This piece joins a mower's blade disc to its motor spindle.

Datum: the face that the disc lies against; z up, toward the motor.

- Spindle: 7.98 mm, ending at z -2.5, with a flat 3.5 mm from the axis, 5 mm long, centred at z 3.
- A circlip on it, 14 mm across and 0.8 mm thick, has its upper face at z -0.3. The hub's weight may rest on it.
- Disc: 3 mm thick, centre hole 20.2 mm, three 4.5 mm holes on 17 mm radius for M4 screws from below. A flat plate closes it underneath.
- Above: a fixed ring from 25.5 mm radius at z 6; a 20 mm hole from z 10.7; the motor at z 14.7.
- 2,800 rpm, torque 0.4 N m at peak. A lost blade adds 20 N of turning side load.
- Wet grass. 20,000 a year.

Running true matters most at 2,800 rpm, so I turn the piece from 6061-T6 bar. The disc's face, the 20 mm pilot, the bore and the circlip's recess are all cut in one chucking. Aluminium is light, stands wet grass and takes threads.

The flange is 44 mm across and 6 mm thick, which fits inside the fixed ring and holds three M4 threads for the disc. A 16 mm boss above it brings the bore to 13.3 mm in length, so the hub sits straight on the 8 mm spindle even with a blade missing. It passes the 20 mm hole with 2 mm to spare all round.

The recess, 15.5 mm wide and 2.2 mm deep, hides the circlip inside the pilot, and its floor rests on the clip. An M4 thread runs in through the flange at z 3 for a set screw on the flat. At 0.4 N m, a 2.5 mm tip sees about 320 N at its edge.

CAD program (CadQuery, mm):

```python
"""Hub. On the spindle; z = 0 is the face that the disc lies on."""

import cadquery as cq

BLADES = 3
HUB_BOLT_R = 17
HUB_FLANGE_D, HUB_FLANGE, HUB_PILOT_D, HUB_PILOT, HUB_LENGTH, HUB_BORE = 44, 6, 20, 2.5, 13, 8
HUB_BOSS_D, HUB_RECESS_D, HUB_RECESS = 16, 15.5, 2.2  # the recess takes the circlip that the hub hangs on
SET_ANGLE = 60
HUB_CHAMFER = 0.4


r, p, b, c = HUB_FLANGE_D / 2, HUB_PILOT_D / 2, HUB_BOSS_D / 2, HUB_CHAMFER
hub = (
    cq.Workplane("XZ")
    .polyline([(0, -HUB_PILOT), (p - c, -HUB_PILOT), (p, c - HUB_PILOT), (p, 0), (r - c, 0), (r, c), (r, HUB_FLANGE - c), (r - c, HUB_FLANGE),
               (b, HUB_FLANGE), (b, HUB_LENGTH - c), (b - c, HUB_LENGTH), (0, HUB_LENGTH)])
    .close()
    .revolve(360, (0, 0), (0, 1))
    .faces(">Z").workplane(origin=(0, 0, 0))
    .cskHole(HUB_BORE, HUB_BORE + 2 * c, 90)
    .faces("<Z").workplane(origin=(0, 0, 0))
    .hole(HUB_RECESS_D, HUB_RECESS)
    .faces(">Z").workplane(origin=(0, 0, 0))
    .polarArray(HUB_BOLT_R, 0, 360, BLADES)
    .hole(4)
)
set_hole = (
    cq.Workplane("YZ", origin=(0, 0, HUB_FLANGE / 2))
    .circle(2)
    .extrude(r)
    .rotate((0, 0, 0), (0, 0, 1), SET_ANGLE)
)

result = hub.cut(set_hole)
```
